Inside each sealed thruster a motor rotor drives a small sun gear. You have the shaft that joins them. Measure from the gear's motor-side face, toward the motor.

The sun gear lies from -4 to 0. Its bore is 3 mm with one flat, 1 mm from the axis, and it is pressed on against a stop. Planet teeth turning round it come within 2.6 mm of the axis. The front bearing, 8 x 16 x 5, sits from 1.5 to 6.5, the rear one of the same size from 39 to 44. The rotor, 28 mm long with a 10.05 mm bore, is bonded on between 7.5 and 35.5. The shaft may stand out 2 mm behind the rear bearing.

It turns at 12,000 rpm, with 0.136 N m at peak and frequent reversals. The space is dry, with grease at the gear. Keep it light. 60 a year.

No water gets here, so strength at the thin nose decides, not corrosion. C45 is turned from bright bar, ground on both journals and the gear seat, then blackened and oiled.

The nose is 3.01 mm, a light press in the sun, with a milled flat that takes the torque. Reckoned as a 2.5 mm round, it sees 16 x 136 / (π x 2.5³) = 44 MPa at peak. Behind it a cone grows from 4.4 to 8 mm. Its small end is the gear's stop, and at 2.2 mm radius it keeps inside the planets' teeth.

The body between the bearings is 10 mm, so its two shoulders locate both inner rings, and the rotor has 0.05 mm for adhesive. A 5 mm hole, 30 mm deep from the rear, takes out 4.6 g and leaves 1.5 mm of wall under the rear journal. The shaft ends 1 mm behind that bearing.

The part in FreeCAD (millimetres):

```python
"""Rotor shaft. The sun is pressed onto its nose, up to the shoulder, and driven by the flat.
The sun's motor-side face is at z = -36, and the motor lies toward -z."""

import FreeCAD as App
import Part
from FreeCAD import Vector

BEARING_BORE = 8
BEARING_W = 5
REAR_BEARING_Z, FRONT_BEARING_Z = -80, -28  # the second is a bearing beyond the gear, not on this shaft, whose front one is at ROTOR_BEARING_Z; this shaft's rear bearing slides in an H7 seat, its front one is bonded; journals k5
GEAR_W = 4
GEAR_SIDE_GAP = 0.5
GEAR_PRESS = 0.01
SPIDER_T = 2.5
SPIDER_HUB_L = 1.5
SUN_BORE = 3
SUN_FLAT = 1
RETAINER_L = SPIDER_HUB_L + SPIDER_T
SHIELD_LIP = 1
GEAR_FRONT = FRONT_BEARING_Z - RETAINER_L
SUN_Z = GEAR_FRONT - GEAR_W
SHIELD_Z = SUN_Z - GEAR_SIDE_GAP
ROTOR_BEARING_Z = SHIELD_Z - SHIELD_LIP - BEARING_W
CAN_FLOOR = REAR_BEARING_Z + BEARING_W
ROTOR_SHAFT_D, ROTOR_SHAFT_BACK, ROTOR_HOLLOW_D, ROTOR_HOLLOW_L = 10, REAR_BEARING_Z - 1, 5, 30  # drilled out for lightness
ROTOR_SHAFT_OUTSIDE = [
    (BEARING_BORE - 1, ROTOR_SHAFT_BACK), (BEARING_BORE, ROTOR_SHAFT_BACK + 0.5), (BEARING_BORE, CAN_FLOOR), (ROTOR_SHAFT_D, CAN_FLOOR),
    (ROTOR_SHAFT_D, ROTOR_BEARING_Z), (BEARING_BORE, ROTOR_BEARING_Z), (BEARING_BORE, SHIELD_Z - SHIELD_LIP), (SUN_BORE + 1.4, SUN_Z),
    (SUN_BORE + GEAR_PRESS, SUN_Z), (SUN_BORE + GEAR_PRESS, GEAR_FRONT - 0.4), (SUN_BORE - 0.6, GEAR_FRONT),
]


def half_section(outside):
    """The half section of a turned piece, from its profile along z."""
    points = [Vector(d / 2, 0, z) for d, z in outside]
    points = [Vector(0, 0, outside[0][1])] + points + [Vector(0, 0, outside[-1][1])]
    return Part.Face(Part.makePolygon(points + [points[0]]))


shaft = half_section(ROTOR_SHAFT_OUTSIDE).revolve(Vector(0, 0, 0), Vector(0, 0, 1), 360)
flat = Part.makeBox(SUN_BORE, SUN_BORE, GEAR_W, Vector(-SUN_BORE / 2, SUN_FLAT, SUN_Z))
hollow = Part.makeCylinder(ROTOR_HOLLOW_D / 2, ROTOR_HOLLOW_L, Vector(0, 0, ROTOR_SHAFT_BACK))
shaft = shaft.cut(flat).cut(hollow).removeSplitter()

result = shaft
Part.show(result)
```
